Two swivel castors carry the front of a wheeled oil tank. Each needs a bracket on the tank's side. Take the castor's stem as the datum and its mounting face as height zero; the floor is 102 mm below.

- Tank: axis 228 mm from the stem, outer radius 195 mm, 1.5 mm steel. A 35 mm knuckle radius begins 10 mm above the mounting face and curves in below it.
- Castor: M10 stem, 18 mm long, of which washers and nut need 13 mm. Its race is 42 mm across.
- The fork's top sweeps a circle of 26 mm radius. The wheel's top is 22 mm below the mounting face, and its axle trails by 34 mm in any direction.

Each castor carries 250 N, plus 150 N horizontally at the floor when it snags. Floors are wet and oily. 6,000 a year.

With the wheel trailing outward, 250 N acts 67.5 mm from the tank and the snag adds 150 N × 102 mm. Together that is 32 N m at the wall.

A flat 4 mm plate, 82 mm wide there, would see about 147 MPa and pass its bending into a thin line of tank wall. So both sides are turned down, which makes a channel 20 mm deep with a section modulus of about 900 mm³ and a stress near 36 MPa. The sides also spread the load down the knuckle.

The bracket is laser cut from S235 and bent twice, with a 4 mm inside radius. Its sides splay by 25 degrees toward the tank, to widen the weld. Their inner faces stay 27 mm from the stem, 1 mm clear of the fork, and end 6 mm above the wheel. Plate and sides are cut to the tank's curve. The stem's hole is 10.5 mm.

CAD program (FreeCAD, mm):

```python
"""Castor bracket. A tapered channel about the castor's stem, open below; plate and sides hug the tank."""

from math import cos, radians, sin, sqrt
import FreeCAD as App
import Part
from FreeCAD import Vector

TANK_R = 195
KNUCKLE_R = 35
LOW_Z = 112
PLATE_T, PLATE_BEND = 4, 4
CASTOR_AT = 228
CASTOR_H = 102
BRACKET_NOSE, BRACKET_SPLAY, STEM_HOLE = 23, 25, 10.5  # hole for the castor's M10 stem
CHEEK_FROM, CHEEK_SLANT, CHEEK_H = 1, 18, 12  # the bracket's sides are turned down and welded under the knuckle


def polar(r, angle):
    return r * cos(radians(angle)), r * sin(radians(angle))


def tank_r(z):
    """The tank's radius at a height on its lower knuckle."""
    return TANK_R - KNUCKLE_R + sqrt(KNUCKLE_R**2 - (LOW_Z - z) ** 2)


def cheek_placement(hand):
    turn = App.Rotation(Vector(0, 0, 1), hand * (180 + BRACKET_SPLAY))
    return App.Placement(turn.multVec(Vector(0, hand * BRACKET_NOSE, 0)), turn)


# where a side's bend begins: x runs toward the tank, y outward
CHEEK = cheek_placement(1)


def cheek_reach(out, z):
    """How far along a side of the bracket the tank is, out from the start of the bend and z above the plate's underside."""
    along, across = polar(CASTOR_AT, BRACKET_SPLAY)
    return along - sqrt(tank_r(CASTOR_H + z) ** 2 - (across + BRACKET_NOSE + out) ** 2)


CHEEK_TO = cheek_reach(0, PLATE_T)


def bracket_plate():
    root = CHEEK.multVec(Vector(CHEEK_TO, 0, 0))
    nose = CHEEK.multVec(Vector(0, 0, 0))
    far_root = Vector(root.x, -root.y, 0)
    far_nose = Vector(nose.x, -nose.y, 0)
    outline = Part.Wire([
        Part.makeLine(root, nose),
        Part.Arc(nose, Vector(BRACKET_NOSE, 0, 0), far_nose).toShape(),
        Part.makeLine(far_nose, far_root),
        Part.Arc(far_root, Vector(tank_r(CASTOR_H + PLATE_T) - CASTOR_AT, 0, 0), root).toShape(),
    ])
    plate = Part.Face(outline).extrude(Vector(0, 0, PLATE_T))
    return plate.cut(Part.makeCylinder(STEM_HOLE / 2, PLATE_T))


def bracket_bend():
    inner, outer = PLATE_BEND, PLATE_BEND + PLATE_T
    profile = Part.Face(Part.Wire([
        Part.makeLine(Vector(0, 0, inner), Vector(0, 0, outer)),
        Part.Arc(Vector(0, 0, outer), Vector(0, *polar(outer, 45)), Vector(0, outer, 0)).toShape(),
        Part.makeLine(Vector(0, outer, 0), Vector(0, inner, 0)),
        Part.Arc(Vector(0, inner, 0), Vector(0, *polar(inner, 45)), Vector(0, 0, inner)).toShape(),
    ]))
    profile.translate(Vector(CHEEK_FROM, 0, -PLATE_BEND))
    return profile.extrude(Vector(CHEEK_TO - CHEEK_FROM, 0, 0))


def bracket_cheek():
    """A side below its bend; its end follows the knuckle."""
    top, middle, bottom = [
        Vector(cheek_reach(PLATE_BEND, -PLATE_BEND - y), PLATE_BEND, -PLATE_BEND - y) for y in (0, CHEEK_H / 2, CHEEK_H)
    ]
    slant_bottom = Vector(CHEEK_FROM + CHEEK_SLANT, PLATE_BEND, -PLATE_BEND - CHEEK_H)
    slant_top = Vector(CHEEK_FROM, PLATE_BEND, -PLATE_BEND)
    outline = Part.Wire([
        Part.Arc(top, middle, bottom).toShape(),
        Part.makeLine(bottom, slant_bottom),
        Part.makeLine(slant_bottom, slant_top),
        Part.makeLine(slant_top, top),
    ])
    return Part.Face(outline).extrude(Vector(0, PLATE_T, 0))


side = bracket_bend().fuse(bracket_cheek()).removeSplitter()
far_side = side.mirror(Vector(0, 0, 0), Vector(0, 1, 0))
side.Placement = CHEEK
far_side.Placement = cheek_placement(-1)

result = bracket_plate().multiFuse([side, far_side]).removeSplitter()
Part.show(result)
```
